Behind the elbow actuator of a robot arm, the cable harness must be clamped before it bends into the joint's hollow middle. The same part holds the actuator's two sockets.

Datum: the actuator's axis; y toward the arriving harness, z = 0 on the posts.

- Two posts with M3 threads at (±27.5, 47.6).
- Pipe saddle across the harness at y = 125: M3 screws at x = ±18.5, foot 12 wide. Nuts can't be reached.
- The cable tube's mouth, 35 across, lies on the axis. Keep it and the bending cables free.
- A bulge of the actuator's cap rises past z = 0 between y = −9 and 9.
- Leads come from y < 0: motor at x = −41.6, encoder at x = 42.5. They should run straight into their sockets.
- Sockets: 13.5 × 10 and 9 × 7, with a flange 1.5 wider all round. They snap into 2 mm sheet.
- The harness may push on the saddle with 20 N.

200 a year.

The sockets ask for 2 mm sheet, so the whole part is one piece of it, laser cut and bent. Stainless steel needs no coating, and tumbling rounds the edges that cables might touch.

The plate is a fork. Two prongs pass either side of the tube's mouth, and between them the sheet starts only 29.5 mm from the axis. Each prong ends in an ear, bent up at y = 14, so its face stands at y = 10 and clears the cap's bulge. The windows lie at x = −41.6 and 42.5, in line with the leads. They have 0.1 mm of play all round and a 3.4 mm rim. Their centres are 14 mm up, which keeps the sockets' flanges off the plate.

The stem is 48 mm wide and runs out to the saddle, where two M3 threads are tapped into the sheet. From posts to saddle is 77 mm. A push of 20 N gives 20 × 77 / (48 × 2² / 6) = 48 MPa and bends the stem by about 0.5 mm, which a cable clamp can bear.

CAD program (build123d, mm):

```python
"""Medium harness bracket."""

import math
from types import SimpleNamespace as Sizes
from build123d import *

CLEARANCE = {2.5: 2.7, 3: 3.4, 4: 4.5, 5: 5.5, 6: 6.6, 8: 9, 12: 14}
HEAD = {2.5: 4.5, 3: 5.5, 4: 7, 5: 8.5, 6: 10, 8: 13}  # ISO 4762
WAVE_DROP = 8.5
PRELOAD_ROOM = 1.5
SEAL_FLOOR = 1
TAIL_STEP = 2.5
RETAINER_W = 5.5
RETAINER_NIP = 0.2
RETAINER_BOLTS = 6
CAP_HEIGHT = 10
ENCODER_OUTLET = (19, 7)
CAP_INSET = 6
POSTS = (150, 210)
DISC_GAP = 6
ENCODER_PLUG = (8, -11.5)
SOCKET_WALL = 1.5
SOCKET_PLAY = 0.1
EARTH_RUN = 20  # from an actuator's earth screw to the motor's lead
CLAMP = 2
CLAMP_BEND = 2
HOLDER_KNEE = 14  # a harness bracket ends short of the cap's bulge
EAR_RIM = 3.5
EAR_HEIGHT = 14
SADDLE = 1.5
SADDLE_W = 12
SADDLE_FOOT = 9


def connector(pitch):
    """An in-line connector of 2 x 3 poles: the socket's section and half length; the plug's nose is as long as its grip."""
    return Sizes(pitch=pitch, w=3 * pitch + 2 * SOCKET_WALL, h=2 * pitch + 2 * SOCKET_WALL, half=3 * pitch, nose=2.5 * pitch)


ENCODER_CONNECTOR = connector(2)


def actuator(name, **sizes):
    a = Sizes(name=name, **sizes)
    a.stack_top = -a.wall - 1 - a.winding
    a.frame_end = a.stack_top - a.stack - a.winding - 1
    a.core = a.frame_end - a.brake  # the back of the brake
    a.rear = a.core - CAP_HEIGHT
    a.lip = -a.wall  # the rear bearing's back
    a.spring_z = a.lip + a.bearing_w
    a.seal_z = a.spring_z + PRELOAD_ROOM + SEAL_FLOOR
    a.front_z = a.seal_z + a.seal_w + 2  # the front bearing's back
    a.clip_z = a.front_z + a.bearing_w
    a.hub_r, a.hub_end = a.bearing_r + RETAINER_W, a.clip_z - RETAINER_NIP
    a.retainer_bolts = [polar(a.bearing_r + RETAINER_W / 2, 360 * (k + 0.5) / RETAINER_BOLTS) for k in range(RETAINER_BOLTS)]
    a.shaft_end = a.length - WAVE_DROP
    a.brake_hub = a.frame_end - a.brake / 2
    a.disc_hub = a.brake_hub - 0.5
    a.brake_bolt_r = (a.stator_r + a.body_r) / 2
    a.lining_r = a.lead_r - a.lead_slot / 2 - 2
    a.magnet_r = a.gap_r - a.gap
    a.yoke_r = a.magnet_r - a.magnet
    a.tail_r = a.shaft_r - TAIL_STEP
    a.disc_r = a.shaft_r + 9.5
    a.duct_r = a.bore_r - 1
    a.lid_r = a.eye_r + 3.5
    a.lead_at, a.outlet_at = polar(a.lead_r, a.lead_turn), (ENCODER_OUTLET[0], -a.disc_r - ENCODER_PLUG[0])
    a.earth_at = polar(a.lead_r, a.lead_turn - math.degrees(EARTH_RUN / a.lead_r))
    a.keyway_r = a.tail_r + a.key - a.key_depth + 0.2  # the floor of a hub's keyway
    a.set_screw_z = a.core - DISC_GAP / 2
    a.key_z = a.brake_hub + 1 + a.key_length / 2
    a.spot_r = a.out_bolt_r + HEAD[a.out_bolt] / 2 + 2  # the machined ring under the output screws
    return a


def polar(radius, angle):
    return radius * math.cos(math.radians(angle)), radius * math.sin(math.radians(angle))


MEDIUM = actuator(  # axes 3 and 4, on a size 32 strain wave gear
    "Medium", frame="cast iron", gear=32, ratio=120, rated=178, peak=459, moment=580, motor_nm=3, brake_nm=5,
    gear_r=71, ring=30, length=42, bolt_r=66, bolt=5, bolt_length=50, flex_r=40.5, spigot_r=57,
    out_r=55, out_bolt_r=50, out_bolt=5, out_bolt_length=20, floor=10, eye_r=40, dowel=5, dowel_length=16,
    body_r=61, flange=10, wall=7, seat=17,
    bore_r=18.5, shaft_r=25, bearing=6810, bearing_r=32.5, bearing_w=7, seal_r=31, seal_w=7, rear_bearing=6809, rear_r=29, collar_r=28.5, wave_bolt_r=24.5,
    spring=(0.5, 3.4, 4), preload=110, duct_seal_r=21, end_r=21, shim_r=26, lead=4.5, copper=0.5, lead_slot=6, lead_turn=60,
    stator_r=54, gap_r=39, gap=0.5, magnet=3.5, stack=16, winding=5.5, key=4, key_depth=2.5, key_length=22,
    brake=18, brake_bolt_length=20, lead_r=48, connector=connector(3.5), amps=12, bundle=7.5, bush_r=12, saddle_r=12.5, saddle_at=125,
    grams=Sizes(housing=1250, output=760, wave=260, stack=480, windings=330, magnets=100, core=700, coil=130, armature=140, lining=40, hub=60))


def posts(a):
    return [polar(a.body_r - CAP_INSET, turn) for turn in POSTS]


def folded(plate, leg, knee):
    """A plate on z = 0 whose edge at y = knee is bent up into a leg; the leg's sketch has the height for its y."""
    with BuildPart() as part:
        extrude(plate, CLAMP)
        roots = [face for face in part.faces().filter_by(Axis.Y) if abs(face.center().Y - knee) < 0.01]
        revolve(roots, Axis((0, knee, CLAMP + CLAMP_BEND), (-1, 0, 0)), 90)
        extrude(Plane.XZ.offset(CLAMP_BEND - knee) * leg, CLAMP, dir=(0, -1, 0))
    return part.part


def ear_sketch(sockets, height, low=None):
    """An ear with a window for each (x, connector); it runs down to low, if that is given."""
    with BuildSketch() as ears:
        for x, size in sockets:
            top = height + size.h / 2 + EAR_RIM
            with Locations((x, top)):
                Rectangle(size.w + 2 * EAR_RIM, size.h + 2 * EAR_RIM if low is None else top - low, align=(Align.CENTER, Align.MAX))
        fillet([corner for corner in ears.vertices() if corner.Y > height], 2)
        for x, size in sockets:
            with Locations((x, height)):
                Rectangle(size.w + 2 * SOCKET_PLAY, size.h + 2 * SOCKET_PLAY, mode=Mode.SUBTRACT)
    return ears.sketch


def on_bracket(x, y):
    """A place behind an actuator, seen from its harness bracket."""
    return -y, -x


def bracket_sockets(a):
    """Each socket stands in line with its lead's outlet."""
    return [(on_bracket(*a.lead_at)[0], a.connector), (on_bracket(*a.outlet_at)[0], ENCODER_CONNECTOR)]


def saddle_screws(a):
    return [(side * (a.saddle_r + SADDLE + SADDLE_FOOT / 2), a.saddle_at) for side in (1, -1)]


def holder_sketch(a):
    """A fork round the duct's mouth, with a prong for each ear; its stem carries the saddle."""
    (left, motor), (right, encoder) = bracket_sockets(a)
    holes, pad = [on_bracket(*at) for at in posts(a)], a.saddle_r + SADDLE + SADDLE_FOOT + 1
    (x, y), end, root = max(holes), a.saddle_at + SADDLE_W / 2 + 3, HOLDER_KNEE + 14
    waist = [(x + 5, y + 2), (pad, y + 12), (pad, end)] if end > y + 20 else [(x + 5, y + 1), (x, y + 5), (pad, y + 5)]
    with BuildSketch() as plate:
        for side, at, wide in ((-1, -left, motor.w / 2 + EAR_RIM), (1, right, encoder.w / 2 + EAR_RIM)):
            outline = [(0, a.duct_r + 12), (0.6 * a.duct_r, a.duct_r + 12), (at - wide, root), (at - wide, HOLDER_KNEE), (at + wide, HOLDER_KNEE), (at + wide, root + 8), *waist, (0, waist[-1][1])]
            Polygon(*[(side * u, v) for u, v in outline[::side]], align=None)
        with Locations(holes):
            Circle(CLEARANCE[3] / 2, mode=Mode.SUBTRACT)
        with Locations(saddle_screws(a)):
            Circle(1.5, mode=Mode.SUBTRACT)
    return plate.sketch


def holder_leg(a, low=CLAMP + CLAMP_BEND):
    return ear_sketch(bracket_sockets(a), EAR_HEIGHT, low)


a = MEDIUM

result = folded(holder_sketch(a), holder_leg(a), HOLDER_KNEE)
```
